This is the fixed core of a drone's outrunner motor, of which 600 are made a year: it stands on a flat seat, is held from below by M4 screws at ±14 and ±22.5 mm from the axis, and carries the stator and two bearings of 10 x 22 x 6 mm. Heights count from the seat: the stator's 27.06 mm bore runs from 9.5 to 24.5 mm, its coils hang down to 7 mm, and the rotor's hub rests on the upper bearing at 26 mm. A round motor plug of 12.8 mm passes through 22.5 mm off the axis, and the rotor pulls upward with 117 N through the lower bearing's inner ring while the stator reacts up to 3 N m.

Both bearings and the stator must share one axis, so I turn the piece from 6061 bar: a 66 mm flange, 6 mm thick, with a hollow post. The flange ends 1 mm below the coils and is thick enough for the M4 threads.

The post is 27 mm outside, for bonding the stator, with a 30 mm step at 9.5 mm that sets the stator's height. Inside, the bearing seats are 21.99 mm for a press fit and leave a 2.5 mm wall. Aluminium grows more than the steel rings, and about 40 K of motor heat uses up that 0.01 mm of interference, so the outer rings are also set in retaining compound. Between them the bore narrows to 19 mm. The lower bearing, at 3 to 9 mm, pushes up against that shoulder, so the lift goes into solid metal and not into the press fit. The plug passes through one of four 13 mm holes, drilled on the mill with the screw holes.

CAD program (FreeCAD, mm):

```python
"""Motor base."""

import math
import FreeCAD as App
import Part
from FreeCAD import Vector

EDGE = 0.5  # lead-in chamfers
MOTOR_SCREWS = [(sx * 14, sy * 22.5) for sx in (1, -1) for sy in (1, -1)]
PHASE_R = 22.5
PHASE_HOLE = 13
BASE_D = 66
BASE_T = 6
POST_D, POST_STEP_D, POST_TOP, POST_BORE = 27, 30, 26, 19
BEARING = (10, 22, 6)  # 6900: bore, outside, width
BEARING_SEAT = 21.99
BEARING_ZS = (3, POST_TOP - BEARING[2])
STACK_Z = (9.5, 24.5)


def turned(point, angle):
    """A point of the plane, turned about the origin."""
    c, s = math.cos(math.radians(angle)), math.sin(math.radians(angle))
    return (point[0] * c - point[1] * s, point[0] * s + point[1] * c)


def hole(point, radius):
    return Part.makeCylinder(radius, BASE_T + 2, Vector(point[0], point[1], -1))


PHASE_HOLES = [turned((PHASE_R, 0), a) for a in (0, 90, 180, 270)]

seat, (low, high) = BEARING_SEAT / 2, BEARING_ZS
section = [(seat + EDGE, 0), (BASE_D / 2 - EDGE, 0), (BASE_D / 2, EDGE), (BASE_D / 2, BASE_T - EDGE), (BASE_D / 2 - EDGE, BASE_T), (POST_STEP_D / 2, BASE_T), (POST_STEP_D / 2, STACK_Z[0]), (POST_D / 2, STACK_Z[0]),
           (POST_D / 2, POST_TOP - EDGE), (POST_D / 2 - EDGE, POST_TOP), (seat + EDGE, POST_TOP), (seat, POST_TOP - EDGE), (seat, high), (POST_BORE / 2, high), (POST_BORE / 2, low + BEARING[2]), (seat, low + BEARING[2]), (seat, EDGE)]
profile = Part.Face(Part.makePolygon([Vector(x, 0, z) for x, z in section + section[:1]]))
base = profile.revolve(Vector(0, 0, 0), Vector(0, 0, 1), 360)
base = base.cut([hole(p, 4 / 2) for p in MOTOR_SCREWS] + [hole(p, PHASE_HOLE / 2) for p in PHASE_HOLES])

result = base
Part.show(result)
```
